Base plate of a small toy racing car, 2,000 a year. It carries everything, and its outline is the car's nose, sides and tail. Stay within 260 x 145 mm.

Datum: centre line, midway between axles; x right as seen from the front, y rearward, mm.

- Upright plates, inner faces x ±28.5 (y -88.5 to -9.5) and ±32.5 (y 8 to 90). Slots 12.25 x 2.25 at y -66, -34, 32, 72; open end slits start at y -82.25, -24.25, 20.75, 83.75.
- Tenons (x by y): ribs 6.5 x 2 at x ±16.75, y -67.5, -40, -12.5; battery walls 2 x 12 at (±14.75, 4); cradle 4 x 10 at (-3.5, 43.5), 4 x 8 at (-3.5, 61.5); motor plate 2 x 8 at (-11, 61.5).
- Gear, 42.2 diameter, x -20 to -15, axle y 52.5, 8 below the top face.
- 50 mm wheels outside x ±40.5, axles y ±52.5.
- Lamp leads rise at (±26, -76).
- Loads: 60 N on a rib, which settles on the uprights once the floor gives 0.25 mm; 15 N on a switch at (50.5, 9).

One flat plate with many slots and no tooling to pay for: I laser-cut it from 2 mm plywood, which also suits the 2.25 mm slots in the uprights. Between the end slits the edge lies against each upright and sends two 12 mm tabs through it, with 0.4 mm chamfers to find the slots. Beyond the slits it runs outward as splitter, pods and tail fins, which stop short of the wheels.

Each tenon slot has 0.25 mm of play for glue. The gear rises through a 16 x 46.5 mm window, whose front edge clears the teeth by just over 1 mm; the motor plate's notch opens into it. The lead notches are open to the edge, so finished leads can be laid in sideways.

The switch is the hard load. Behind the pod's window a 10 mm wide arm remains, and 15 N at 15 mm from its root gives it 34 MPa if it works alone. So the plate's face grain runs across the car, along the arm; turned the other way, thin plywood breaks well below 34 MPa. The plate therefore never gets a quarter turn when it is nested on the sheet. Even so, the arm needs a test. Outer corners that a hand meets are rounded by 1 mm or more.

The model, in build123d:

```python
"""Floor."""

from build123d import *

PLY = 2  # face grain along x, across the car, for the arm under the switch: no quarter turn on the sheet
THICK_PLY = 4
PLAY = 0.25  # in every tenon's slot, for the beam's scatter and the sheet's thickness
CORNER = 1  # on the outer corners that a hand meets
TAB_LEAD = 0.4  # chamfer on the corners of every tab
WHEELBASE = 105
AXLE_Y = WHEELBASE / 2
FRONT_HALF, FRONT_BAY = 28.5, (-82.5, -24)  # the front side plates lie against this edge, between splitter and pod
REAR_HALF, REAR_BAY = 32.5, (20.5, 84)  # the rear ones between pod and tail fin
TAB = 12
FRONT_TABS, REAR_TABS = (-66, -34), (32, 72)
SPLITTER = [(0, -123, 3), (28, -107.5, 6), (37.5, -114.5, 4), (51.5, -100.5, CORNER), (51.5, FRONT_BAY[0], CORNER)]
SPLITTER_WINDOW = [(0, -112.5, 6), (24, -99.5, 5), (30.5, -104.5, 2), (38, -91.5, 0.5)]
POD = [(35.5, FRONT_BAY[1]), (54.5, 0, CORNER), (54.5, 20, CORNER), (46, 20, CORNER), (42.5, 16.5), (REAR_HALF + PLY, 16.5), (REAR_HALF + PLY, REAR_BAY[0])]
POD_WINDOW = [(35.5, -8.5), (48, 6.5), (35.5, 6.5)]
TAIL_FIN = [(63, REAR_BAY[1], CORNER), (63, 94.5, CORNER), (52, 110, CORNER), (28, 110, CORNER), (23.5, 102)]
FIN_WINDOW = [(38, 93), (55, 93), (50, 102), (38, 102)]
VENT = [(0, -16.5, 3), (21.5, 0, 1.5)]  # three triangles, from the middle of their rear edge
VENT_Y, VENT_PITCH, VENTS = -23, 23.8, 3
GEAR_WINDOW_X, GEAR_WINDOW_Y = (-28, -12), (31, 77.5)  # its front edge stands 1 mm clear of the teeth
SNAP_NOTCH, SNAP_NOTCH_CORNER = (27, 7.5), 5  # behind the rearmost triangle, over the leads before the battery's snap
LEAD_NOTCH_AT, LEAD_NOTCH = (24, -76), 3  # open to the edge, so that the finished lamp leads are laid in from the side
RIB_Y, RIB_PITCH, RIBS = -13.5, 27.5, 3  # front face of the rearmost
RIB_LEG = (12, 21.5)
RIB_TENON, RIB_TENON_X = 6.5, sum(RIB_LEG) / 2
MOTOR_PLATE_TENON, MOTOR_PLATE_TENON_AT = 8, 9  # in a notch of the gear window's edge
CRADLE_X = -5.5
CRADLE_TENON, CRADLE_LEG, CRADLE_TENON_AT = 8, 10, 9  # behind and before the shaft; the front one goes on down as the battery's rear stop
BATTERY_W = 26.5
BAY_PLAY = 0.5
BAY_HALF = BATTERY_W / 2 + BAY_PLAY
BAY_TENON, BAY_TENON_Y = 12, 4  # for the battery's walls


def outline(points):
    """A face through points (x, y), rounded where a point has a radius as its third value."""
    if sum(a[0] * b[1] - a[1] * b[0] for a, b in zip(points, points[1:] + points[:1])) < 0:
        points = points[::-1]  # anticlockwise, so that the face looks up
    with BuildSketch(mode=Mode.PRIVATE) as face:
        with BuildLine():
            Polyline(*[p[:2] for p in points], close=True)
        make_face()
        for x, y, radius in (p for p in points if len(p) == 3):
            fillet(face.vertices().sort_by_distance((x, y, 0))[0], radius)
    return face.sketch


def mirrored(points):
    return [(-x, *rest) for x, *rest in reversed(points)]


def both_halves(points):
    return points + mirrored([p for p in points if p[0]])


def tab(length):
    """The corners (along, out) of a tab that goes through one sheet."""
    return [(-length / 2, 0), (-length / 2, PLY - TAB_LEAD), (TAB_LEAD - length / 2, PLY), (length / 2 - TAB_LEAD, PLY), (length / 2, PLY - TAB_LEAD), (length / 2, 0)]


def tabbed_edge(x, bay, tabs):
    """The floor's edge along a side plate, with its tabs."""
    return [(x, bay[0]), *[(x + out, y + along) for y in tabs for along, out in tab(TAB)], (x, bay[1])]


half = SPLITTER + tabbed_edge(FRONT_HALF, FRONT_BAY, FRONT_TABS) + POD + tabbed_edge(REAR_HALF, REAR_BAY, REAR_TABS) + TAIL_FIN
with BuildPart() as floor:
    with BuildSketch():
        add(outline(both_halves(half)))
        add(outline(both_halves(SPLITTER_WINDOW)), mode=Mode.SUBTRACT)
        for window in (POD_WINDOW, FIN_WINDOW):
            add([outline(window), outline(mirrored(window))], mode=Mode.SUBTRACT)
        vent = outline(both_halves(VENT))
        with Locations(*[(0, VENT_Y - k * VENT_PITCH) for k in range(VENTS)]):
            add(vent, mode=Mode.SUBTRACT)
        half_notch = [(SNAP_NOTCH[0] / 2, VENT_Y - 1), (SNAP_NOTCH[0] / 2, VENT_Y + SNAP_NOTCH[1], SNAP_NOTCH_CORNER)]
        add(outline(both_halves(half_notch)), mode=Mode.SUBTRACT)
        with Locations((GEAR_WINDOW_X[0], GEAR_WINDOW_Y[0])):
            Rectangle(GEAR_WINDOW_X[1] - GEAR_WINDOW_X[0], GEAR_WINDOW_Y[1] - GEAR_WINDOW_Y[0], align=Align.MIN, mode=Mode.SUBTRACT)
        with Locations((GEAR_WINDOW_X[1], AXLE_Y + MOTOR_PLATE_TENON_AT)):
            Rectangle(2 * PLY, MOTOR_PLATE_TENON + PLAY, mode=Mode.SUBTRACT)
        for side, length in ((-1, CRADLE_LEG), (1, CRADLE_TENON)):
            with Locations((CRADLE_X + THICK_PLY / 2, AXLE_Y + side * CRADLE_TENON_AT)):
                Rectangle(THICK_PLY + PLAY, length + PLAY, mode=Mode.SUBTRACT)
        with Locations((0, RIB_Y + PLY / 2 - RIB_PITCH)), GridLocations(2 * RIB_TENON_X, RIB_PITCH, 2, RIBS):
            Rectangle(RIB_TENON + PLAY, PLY + PLAY, mode=Mode.SUBTRACT)
        with Locations((0, BAY_TENON_Y)), GridLocations(2 * BAY_HALF + PLY, 0, 2, 1):
            Rectangle(PLY + PLAY, BAY_TENON + PLAY, mode=Mode.SUBTRACT)
        with Locations((0, LEAD_NOTCH_AT[1])), GridLocations(2 * FRONT_HALF, 0, 2, 1):
            SlotOverall(2 * (FRONT_HALF - LEAD_NOTCH_AT[0]), LEAD_NOTCH, mode=Mode.SUBTRACT)
    extrude(amount=PLY)

result = floor.part
```
